Overload and short circuit both release one latch in a breaker pole.

- Datum: latch pivot and pole mid-plane, closed; x up, y forward, z right, mm. It trips counter-clockwise, seen from the right.
- Pivot: 2 mm pin; case pad at z 6.5, on a wall at z 7.6; reset spring, 4.8 mm bore, round it.
- Pawl: presses at (-4.5, 5.6), z 2.4 to 5, with 14 N aimed at the pivot. Hold it over 0.75 mm.
- Bimetal: a screw tip, 1.5 mm across, moves downward from x 11.3. Front edge at y 5.6, axis at z 3.4.
- Plunger: 2.2 mm stem on y -10.9, z 0, moving up 3.7 from x -6.2. It must also strike the moving contact, z ±1, through the latch. The closed contact's lower face lies at x -1.2 on the plunger's axis, and leans 8° upward to the rear.
- Trip bar: links neighbouring latches at (-7.5, 1.5). A latch must take either end: 3 mm pressed or 2.5 mm loose.
- Rest: 2.6 mm peg at (9, -4.1).
- 200,000 a year.

One moulding in PA6-GF30 V0 serves both kinds of trip. The plate is 2 mm thick and its hub 5.3 mm long.

The prop under the pawl is an arc of 7.18 mm radius about the pivot. Turning the latch does not lift the pawl, so it resists only by friction. At a friction of 0.3 that is 14 x 0.3 x 7.18 = 30 N mm.

The tail that meets the bimetal's screw slants by 22°. Without friction this raises the push's lever from 5.6 to 9.3 mm. The tip also rubs on the tail, which at 0.3 takes off 0.3 x 8.1 = 2.4 mm and leaves 6.9 mm. Friction on the pivot pin adds up to 14 x 0.3 x 1 = 4 N mm, so one latch takes about (30 + 4) / 6.9 = 5 N at the screw. The trip bar's loose end has 0.25 mm of play, but the bar moves 0.75 x 7.65 / 7.18 = 0.8 mm before the pawl is free. The screw therefore turns the neighbouring latch too, and must press with up to 2 x 5 = 10 N. A gap of 0.3 mm keeps the cold screw off the tail.

A paddle crosses into the contact's plane. The plunger meets it after 0.4 mm and releases the pawl after 0.4 + 10.9 x 0.75 / 7.18 = 1.5 mm. The remaining stroke drives the paddle on toward the contact. The paddle's rear end swings ahead and strikes it after about 3.2 mm, which leaves 0.5 mm to push it open.

A 3 mm socket, open both ways, takes either end of the trip bar.

CAD program (OpenSCAD, mm):

```openscad
// Latch. Its prop bears the pawl's beak. The bimetal's screw pushes its slanted tail; the plunger drives its paddle on against the moving contact.

$fn = 96;

DRAFT = 0.75;  // of moulded walls

POLE = 17.8;
POLE_SKIN = 1.3;
ROOM = POLE / 2 - POLE_SKIN;
STRAP_T = 2;
LEG_U = 23.3;
BIMETAL_T = 1.2;
BIMETAL_LEAN = 3.5;
BIMETAL_ROOT = [LEG_U - (STRAP_T + BIMETAL_T) / 2, 13];
SET_SCREW_UP = 42.6;
SET_SCREW_OUT = 2.8;
SET_SCREW_TIP = 1.5;
PIVOT = [5, 50.5];
PIVOT_D = 2;
PAWL = [1.3, 10.3];
BEAK = 7.5;
BITE = 0.75;
PROP_R = sqrt(pow(norm(PAWL), 2) - pow(BEAK, 2));  // so the beak presses straight at the latch's pivot
PROP_ANGLE = atan2(PAWL[1], PAWL[0]) + atan2(BEAK, PROP_R);
LAYER = 2.4;  // from the pole's mid-plane to the latch's plate
SLAB = 2;
HUB_R = 2.2;
HUB_END = 6.4;
PLAY = 0.15;  // of a pin in a moulded eye
PEG = [9, -4.1];
PEG_R = 1.3;
TRIP_BAR = [-7.5, 1.5];
SOCKET_R = 2.7;
SOCKET_BORE = 3;
SOCKET_Z = [-2, ROOM - 0.3];
TAIL = PEG[1] + PEG_R;
TAIL_GAP = 0.3;
TAIL_SLANT = 22;
PADDLE = [-5.8, -4.6, -12, -8];  // x0, x1, y0, y1
ARM_T = 2;

// A point of a piece that is turned by angle and has its origin at about.
function turned(point, angle, about = [0, 0]) =
    about + [cos(angle) * point[0] - sin(angle) * point[1],
             sin(angle) * point[0] + cos(angle) * point[1]];

function xy(p) = [p[0], p[1]];
function unit(v) = v / norm(v);

// The arc of radius r that rounds corner p between its neighbours a and b.
function arc(a, p, b, r) =
    let (u = unit(a - p),
         v = unit(b - p),
         half = acos(u * v) / 2,
         centre = p + unit(u + v) * r / sin(half),
         from = p + u * r / tan(half) - centre,
         start = atan2(from[1], from[0]),
         sweep = sign(cross(v, u)) * (180 - 2 * half),
         steps = ceil($fn * abs(sweep) / 360))
    [for (i = [0:steps]) centre + r * [cos(start + sweep * i / steps), sin(start + sweep * i / steps)]];

// A face from its corners; a third number rounds that corner.
module outline(points) {
    n = len(points);
    polygon([for (i = [0:n - 1])
        let (p = points[i])
        each len(p) == 3
            ? arc(xy(points[(i + n - 1) % n]), xy(p), xy(points[(i + 1) % n]), p[2])
            : [p]]);
}

// A drafted round with radius r at start.
module post(at, r, start, end) {
    h = abs(end - start);
    translate([at[0], at[1], start])
        mirror([0, 0, end < start ? 1 : 0])
            cylinder(h = h, r1 = r, r2 = r - h * tan(DRAFT));
}

screw = turned([-SET_SCREW_OUT - TAIL_GAP, SET_SCREW_UP + SET_SCREW_TIP / 2], BIMETAL_LEAN, BIMETAL_ROOT - PIVOT);
tail = [for (p = [[0, -3], [0, 0.8], [-1, 0.8], [-1.6, -4]]) turned(p, -TAIL_SLANT, screw)];

module prop() {
    edge = PROP_ANGLE - BITE / PROP_R * 180 / PI;
    intersection() {
        circle(PROP_R);
        outline([
            [-2, 0],
            turned([PROP_R - 0.3, 0], edge),
            turned([2 * PROP_R, 0], edge),
            [-2 * PROP_R, 0]
        ]);
    }
}

module arms() {
    outline([
        TRIP_BAR,
        [PADDLE[0], -4, 1],
        [PADDLE[0], PADDLE[2]],
        [-3.4, PADDLE[2], 1],
        [0, -1.3],
        [7, -1.3, 1],
        [8, TAIL, 0.4],
        [9.6, TAIL, 0.4],
        [9.2, 0],
        each tail,
        [6.5, 0.8, 1],
        [0, 0.8]
    ]);
}

module paddle() {
    translate([PADDLE[0], PADDLE[2], -ARM_T / 2])
        cube([PADDLE[1] - PADDLE[0], PADDLE[3] - PADDLE[2], LAYER + ARM_T / 2]);
}

module latch() {
    difference() {
        union() {
            translate([0, 0, LAYER])
                linear_extrude(SLAB) {
                    prop();
                    arms();
                    circle(HUB_R + 0.3);
                }
            paddle();
            post([0, 0], HUB_R, LAYER, ARM_T / 2 + 0.1);
            post([0, 0], HUB_R, LAYER + SLAB, HUB_END);
            for (end = SOCKET_Z)
                post(TRIP_BAR, SOCKET_R, LAYER, end);
        }
        cylinder(h = POLE, r = (PIVOT_D + PLAY) / 2, center = true);
        translate(TRIP_BAR)
            cylinder(h = POLE, r = SOCKET_BORE / 2, center = true);
    }
}

latch();
```
